Under a robot vacuum's roller a removable frame keeps cords out, holds the roller in and leads the head up door sills. Origin on the floor under the centre of the body's rear arc, front −y, left +x, in mm.
- Chassis: underside z 13.5, front wall y −179. Ledges for holding the frame, at z 24.8: x −85 and 131.5 at y −175.5; x −64 and 70 at y −127.5. Removed by hand.
- Roller: axis y −155, z 19.5; sweeps R20.5 from x −68 to 125, core R11.5. Gaps 3.6 wide in its vanes at x −55, 0, 50, 100.
- Roller's end cap: flat at z 13.5, outer end x −106.5; it must not slide outward.
- Belt drive, past the roller's left end: from x 137.6 outward it hangs to z 4.7, between y −169 and −134.
- Bumper: sole z 15.4, face comes back to y −182.
- A seal strip, 7 wide, is glued on behind the roller.
- Sills of 13 push up with about 30 N, spread over the width.
- Room: x −113 to 142, back to y −126.5.
- 100,000 a year.

I make one PC-ABS moulding: a 3 mm frame with four bars under the roller. The bars are 2.2 mm thick and run through the gaps in the vanes, with 0.7 mm free at each side. They dip to 4.3 mm above the floor and are hollowed to clear the core by 1 mm.

A fifth ramp stands beyond the roller's left end. With 30 N on five ramps, each takes 6 N over a 40 mm span. At its thinnest, 1.9 x 2.7 mm, a bar sees about 26 MPa.

In front a nose rises at 52 degrees to 15.1 mm, so a 13 mm sill meets a slope and not an upright edge of the frame. The bumper slides 0.3 mm above it.

Four snap arms hold the frame. Their barbs have sloping backs, so a firm pull frees them. Pull on the inner edge of the rear rail, beside a catch, and never on a bar: a catch takes up to 25 N, and at the middle of a bar that makes about 108 MPa, twice what PC-ABS bears. A block 6 mm high stands behind the end cap and keeps the roller in place.

The part in build123d (millimetres):

```python
"""Roller guard. Bars tie its two rails together under the roller, keep cords out, and with its nose are the ramps on which the head rides up a sill."""

from math import radians, tan
from build123d import *

CUT = Mode.SUBTRACT
TOOL = Mode.PRIVATE
WALL = 3
DRAFT = 1
RIB_DRAFT = 0.6
SHUT_OFF = 3
CATCH_W, CATCH_T, BARB, HOLD = 10, 1.4, 0.8, 55  # HOLD: the angle of a barb's back, so that a pull of 12 to 25 N frees each catch
FRONT = -186
BUMPER_FRONT_FOOT = 15.5
ROLLER = (-155, 19.5)
CORE_D = 20
SLEEVE_D = 23
CORE_X = (-95, 131)
VANE_X = (-68, 125)
BARS = (-55, 0, 50, 100)
CAP_X = -96.8
CAP_L = 9.7
GUARD_X, GUARD_FRONT, GUARD_REAR, GUARD_CATCHES, GUARD_CATCH_Z = (-110, 137), -181.6, -127.5, (-64, 70), 24.9
FRONT_CATCHES, FRONT_CATCH_Y, MOUTH_HALF = (-85, 131.5), -175.5, 19.9
RUNNER_T = 2.2
BAR_Z = 4.3
GUARD_RAMP_Y, GUARD_KNEE, GUARD_NOSE_Z = -177, (-179.2, 12), BUMPER_FRONT_FOOT - 0.4  # the guard's front ramp ends in a nose over which the bumper slides
FLOOR = 13.5
CHASSIS_FRONT = -179
SOLE = FLOOR - WALL


def lean(height, draft=DRAFT):
    return height * tan(radians(draft))


ACROSS, ALONG = Plane.YZ, Plane(origin=(0, 0, 0), x_dir=(1, 0, 0), z_dir=(0, -1, 0))  # sketches of (y, z) at x; of (x, z) at -y


def rect(x0, x1, y0, y1, r=0):
    with BuildSketch() as s:
        with Locations(((x0 + x1) / 2, (y0 + y1) / 2)):
            RectangleRounded(abs(x1 - x0), abs(y1 - y0), r) if r else Rectangle(abs(x1 - x0), abs(y1 - y0))
    return s.sketch


def rounded(sketch, *corners):
    """The sketch with its corners at (x, y) rounded to r."""
    face = sketch.face()
    for x, y, r in corners:
        face = face.fillet_2d(r, [face.vertices().sort_by_distance((x, y, 0))[0]])
    return Sketch([face])


def outline(*points):
    """A polygon; a third number rounds that corner."""
    if sum(a[0] * b[1] - a[1] * b[0] for a, b in zip(points, points[1:] + points[:1])) < 0:
        points = points[::-1]
    with BuildSketch() as s:
        Polygon(*[p[:2] for p in points], align=None)
    return rounded(s.sketch, *[p for p in points if len(p) > 2])


def mirrored(*points):
    """A polygon from its left half."""
    return outline(*points, *[(-p[0], *p[1:]) for p in points[::-1]])


def drafted(sketch, start, end, draft=DRAFT, on=Plane.XY, mode=Mode.ADD):
    """Extrudes the sketch from one level to another; it narrows by the draft on the way."""
    way = on.z_dir * (1 if end > start else -1)
    faces = [f if f.normal_at().dot(way) > 0 else -f for f in (on.offset(start) * sketch).faces()]
    return extrude(faces, abs(end - start), dir=way, taper=draft, mode=mode)


def straight(sketch, start, end, on=Plane.XY, mode=Mode.ADD):
    return drafted(sketch, start, end, 0, on, mode)


def catch_width(root, foot, tip):
    """The wedge that tapers a snap arm's width from its root."""
    half = CATCH_W / 2 + lean(root - foot, SHUT_OFF)
    return drafted(rect(-6, 6, -half, half), foot, tip, SHUT_OFF, mode=TOOL)


def catch(root, hook, place, thick=CATCH_T, hold=HOLD):
    """A snap arm whose face is on the local y axis, with its barb toward +x and a 25 degree lead-in."""
    slant, crest = lean(hook - root, RIB_DRAFT), hook + lean(BARB, 90 - hold)
    arm = outline((-thick - slant, root), (-slant, root), (0, hook), (BARB, crest), (BARB, crest + 0.3), (-0.1, crest + 2.3), (0.2 - thick, crest + 2.3))
    add(place * (straight(arm, -CATCH_W, CATCH_W, ALONG, TOOL) & catch_width(root, root, hook + 4)))


def runner(profile, x):
    """A drafted rib that hangs under the sole and runs lengthwise at x; its profile is a sketch of (y, z)."""
    add(straight(profile, x - RUNNER_T, x + RUNNER_T, ACROSS, TOOL) & drafted(rect(x - RUNNER_T / 2, x + RUNNER_T / 2, -200, 200), FLOOR, 0, mode=TOOL))


GUARD_ARMS = [(FLOOR, GUARD_CATCH_Z, Pos(x, y) * Rot(Z=turn)) for places, y, turn in ((FRONT_CATCHES, FRONT_CATCH_Y, -90), (GUARD_CATCHES, GUARD_REAR, 90)) for x in places]


def guard_cradle():
    """The hollow of the guard's bars, which clears the roller's sleeve by 1."""
    return Pos(ROLLER[0], ROLLER[1] - SLEEVE_D / 2 - 1) * mirrored((4, 0), (15, 8))


def guard_nose():
    """The block ahead of the chassis's wall from which the guard's nose is cut."""
    return drafted(rect(GUARD_X[0] + 2, GUARD_X[1] + 2, FRONT, CHASSIS_FRONT - 0.1), FLOOR, GUARD_NOSE_Z, SHUT_OFF, mode=TOOL)


(x0, x1), y = GUARD_X, ROLLER[0]
mouth = [rect(start, end, y - r, y + r, 1) for start, end, r in ((CORE_X[0] - 1.7, CORE_X[1] + 2, CORE_D / 2 + 1), (VANE_X[0] - 2, VANE_X[1] + 1, MOUTH_HALF))]
ramp = outline((y - MOUTH_HALF - 0.3, FLOOR), (y - MOUTH_HALF - 0.3, SOLE), (y - 5, BAR_Z, 12), (y + 5, BAR_Z, 12), (y + MOUTH_HALF + 0.3, SOLE), (y + MOUTH_HALF + 0.3, FLOOR))
with BuildPart() as p:
    straight(rect(x0, x1, GUARD_FRONT, GUARD_REAR, 2) + rect(x1 - 8, x1 + 4, GUARD_FRONT, FRONT_CATCH_Y + 3, 2) - mouth, SOLE, FLOOR)
    for x in BARS:
        runner(ramp - guard_cradle(), x)
    runner(ramp, x1 - 2)  # shields the belt cover
    for x in FRONT_CATCHES:
        straight(rect(x - 6, x + 6, FRONT_CATCH_Y - 1.45, FRONT_CATCH_Y + 0.2), SOLE, FLOOR, mode=CUT)
    add(guard_nose())
    straight(outline((FRONT, SOLE), (GUARD_RAMP_Y, SOLE), GUARD_KNEE, (GUARD_FRONT, GUARD_NOSE_Z), (FRONT, GUARD_NOSE_Z)), x0, x1 + 4, ACROSS, CUT)
    drafted(rect(x0 + 0.3, CAP_X - CAP_L - 0.2, y - 8, y + 8), FLOOR, FLOOR + 6)  # keeps the roller in its socket
    for x in GUARD_CATCHES:
        straight(rect(x - 6, x + 6, GUARD_REAR - 0.2, GUARD_REAR), SOLE, FLOOR, mode=CUT)
    for arm in GUARD_ARMS:
        catch(*arm)

result = p.part
```
